- Joins a robot's forearm to the reducer that rolls it.
- Datum: the reducer's output face; positive toward the forearm.
- Reducer output: 46 mm pilot recess, 5 deep, round a 36 mm bore; twelve M6 threads, 14 deep, on a 62 circle, at 15° and every 30°; a 4.1 mm hole, 6 deep, on the same circle at -90°, for a pin that only clocks the joint. The output can't be supported from behind, so no pin may be pressed into it.
- Forearm: tube with an 80 mm bore from 2 to 48 and a shoulder at 48, open to 76 mm inside; twelve M5 screws point inward at 20, at 0° and every 30°.
- Cable guide: plastic tube through the middle, 34.05 outside from -1 to 29, where it is pressed in, and 33.6 elsewhere, with a 39 mm collar from -4 to -1 that must be held captive.
- Loads: 180 N m of torque, 540 N m of bending.
- 60 a year.

Torque and bending pass through two screwed joints, so both need good centring and firm threads. The spindle is turned from C45 steel: 79.98 mm outside, 48 long, with a 45.98 mm spigot for the reducer's pilot.

Twelve M6 screws run the whole length into the output. At 14 kN each, friction carries 12 × 14,000 × 0.15 × 0.031 = 780 N m. The forearm slides over the outside up to its shoulder, so that long fit takes the bending. Its twelve M5 screws, at 5 kN, hold 360 N m against turning. Their threads lie midway between the long holes, with 2.2 mm of metal between.

The clocking pin is pressed into the spindle on the bench, in a reamed 4 mm hole 8 deep, and only slips into the output. A 40 mm recess in the spigot shuts in the cable guide's collar.

CAD program (FreeCAD, mm):

```python
"""Roll spindle. The reducer's output face is at z = 252, and z grows toward the forearm."""

import FreeCAD as App
import Part
from FreeCAD import Vector
from math import cos, radians, sin

CLOSE = 0.02  # comes off the diameters that fit into the reducer's pilot and the forearm's bore
LEAD_IN = 0.5
SMALL_DOWEL_SEAT = 7  # pressed so deep into what a strain wave unit carries, on the bench, so that no press force passes the unit's bearing


class WAVE_32:
    """Sealed strain wave unit with a crossed roller bearing; flange_at counts back from its output face."""
    flange_at = 16
    flange = 10
    output_pcd = 62
    pilot = 46
    screws = 12


PILOT_DEPTH = 4
LID_X = 226
ROLL_X = LID_X + WAVE_32.flange + WAVE_32.flange_at
SPINDLE_D = 80
SPINDLE_END = 300
RADIAL_SCREWS_X = 272
PITCH = {2.5: 0.45, 3: 0.5, 4: 0.7, 5: 0.8, 6: 1, 8: 1.25, 10: 1.5, 12: 1.75, 16: 2}
CLEAR = {3: 3.4, 4: 4.5, 5: 5.5, 6: 6.6, 8: 9, 10: 11, 12: 13.5}
UP = Vector(0, 0, 1)


def polar(r, angle, z=0):
    return Vector(r * cos(radians(angle)), r * sin(radians(angle)), z)


def ring(pcd, count, start=0, z=0):
    return [polar(pcd / 2, start + 360 * k / count, z) for k in range(count)]


def spin(profile):
    """Revolves a section of (diameter, z) about the z axis."""
    points = [Vector(d / 2, 0, z) for d, z in profile]
    return Part.Face(Part.makePolygon(points + points[:1])).revolve(Vector(0, 0, 0), UP, 360)


def blind(d, depth, point, direction):
    """A blind tapped hole, with its core drilled two pitches deeper."""
    core = round(d - PITCH[d] + 0.01, 1)
    core_depth = depth + 2 * PITCH[d]
    return [Part.makeCylinder(d / 2, depth, point, direction),
            Part.makeCylinder(core / 2, core_depth, point, direction)]


def output_spigot(wave, z):
    """Centres a piece on the output face at z."""
    return [(wave.pilot - 1, z - PILOT_DEPTH), (wave.pilot - CLOSE, z - PILOT_DEPTH + LEAD_IN), (wave.pilot - CLOSE, z)]


GUIDE_D = 34
GUIDE_COLLAR, GUIDE_COLLAR_X = 39, (ROLL_X - PILOT_DEPTH, ROLL_X - 1)  # shut in between the spindle and the reducer's output
ROLL_SPINDLE = [(GUIDE_COLLAR + 1, GUIDE_COLLAR_X[0]), *output_spigot(WAVE_32, ROLL_X), (SPINDLE_D - CLOSE, ROLL_X), (SPINDLE_D - CLOSE, SPINDLE_END - 2), (SPINDLE_D - 1.2, SPINDLE_END),
                (GUIDE_D + 1, SPINDLE_END), (GUIDE_D, SPINDLE_END - 0.5), (GUIDE_D, GUIDE_COLLAR_X[1] + LEAD_IN), (GUIDE_D + 1, GUIDE_COLLAR_X[1]), (GUIDE_COLLAR + 1, GUIDE_COLLAR_X[1])]

# output screws
holes = [Part.makeCylinder(CLEAR[6] / 2, SPINDLE_END - ROLL_X, point, UP)
         for point in ring(WAVE_32.output_pcd, WAVE_32.screws, 180 / WAVE_32.screws, ROLL_X)]
# output dowel
holes.append(Part.makeCylinder(4 / 2, SMALL_DOWEL_SEAT + 1, Vector(0, -WAVE_32.output_pcd / 2, ROLL_X), UP))
# radial screws
for k in range(12):
    holes += blind(5, 10, polar(SPINDLE_D / 2, 30 * k, RADIAL_SCREWS_X), polar(-1, 30 * k))

spindle = spin(ROLL_SPINDLE)
for hole in holes:
    spindle = spindle.cut(hole)

result = spindle.removeSplitter()
Part.show(result)
```
